A 1.6 mm knife blade pivots on this part between two brass cheeks, each 1.5 mm thick. From the left, the stack is three disc springs (10 mm outside, 4.2 mm bore), left cheek, blade, right cheek. The holes in left cheek and blade are 4.2 mm; the right cheek's is 3.15 mm. The springs are 2.25 mm high when free and must be held at 1.8 mm, where they push with 240 N, because that squeeze carries the current. The cheeks yield at about 360 MPa and must not be crushed in assembly. There is room for 3 mm beyond the springs. At 100,000 a year, it is fitted at the bench and never taken out.

The spring height sets the contact force, so it can't depend on how hard an operator closes the rivet. A shoulder fixes it: the 4 mm body is 4.9 mm long, equal to the springs at 1.8 mm plus left cheek and blade, and seats on the right cheek.

A 3 mm tenon goes through that cheek and is rolled over to 4.6 mm. It is hollow, with a 2.2 mm bore, so it should close at about 1.5 kN, to be tested. On the shoulder's ring of 4.8 mm² that is about 310 MPa, below the cheek's yield. The first 1 mm of tenon stays solid. In the hollow part, 240 N over 3.3 mm² gives 73 MPa.

The head is 7 mm across and 1.6 mm high, enough to cover the springs' 4.2 mm bore. Brass heads cleanly, and heading forms body and tenon without turning.

The part in OpenSCAD (millimetres):

```openscad
// Pivot rivet, drawn as closed in the switch; before that the tenon is straight.
// z = 0 is the head's underside, on the springs, and +z points to the left of the stack.

$fn = 96;

CHANNEL_T = 1.5;
BLADE_T = 1.6;
STACK_H = 1.8;
RIVET_D = 4;
RIVET_HEAD = [7, 1.6];  // diameter, height
RIVET_TAIL = [4.6, 0.5];
RIVET_CROWN = 1;
TENON_D = 3;
TENON_BORE = 2.2;
TENON_SOLID = 1;  // semi-tubular: the end rolls over at 1.5 kN
RIVET_BODY = STACK_H + CHANNEL_T + BLADE_T;

module rivet() {
    tail_z = -RIVET_BODY - CHANNEL_T;
    bore_z = -RIVET_BODY - TENON_SOLID;

    // half section, from the end of the bore round to the top of the head
    rotate_extrude()
        polygon(concat(
            [
                [0, bore_z],
                [TENON_BORE / 2, bore_z],
                [TENON_BORE / 2, tail_z - RIVET_TAIL[1]],
                [RIVET_TAIL[0] / 2, tail_z - RIVET_TAIL[1]],
                [RIVET_TAIL[0] / 2, tail_z],
                [TENON_D / 2, tail_z],
                [TENON_D / 2, -RIVET_BODY],
                [RIVET_D / 2, -RIVET_BODY],
                [RIVET_D / 2, 0],
                [RIVET_HEAD[0] / 2, 0]
            ],
            // crown
            [for (i = [0 : 24]) let (a = i * 90 / 24) [
                RIVET_HEAD[0] / 2 - RIVET_CROWN + RIVET_CROWN * cos(a),
                RIVET_HEAD[1] - RIVET_CROWN + RIVET_CROWN * sin(a)
            ]],
            [[0, RIVET_HEAD[1]]]
        ));
}

rivet();
```
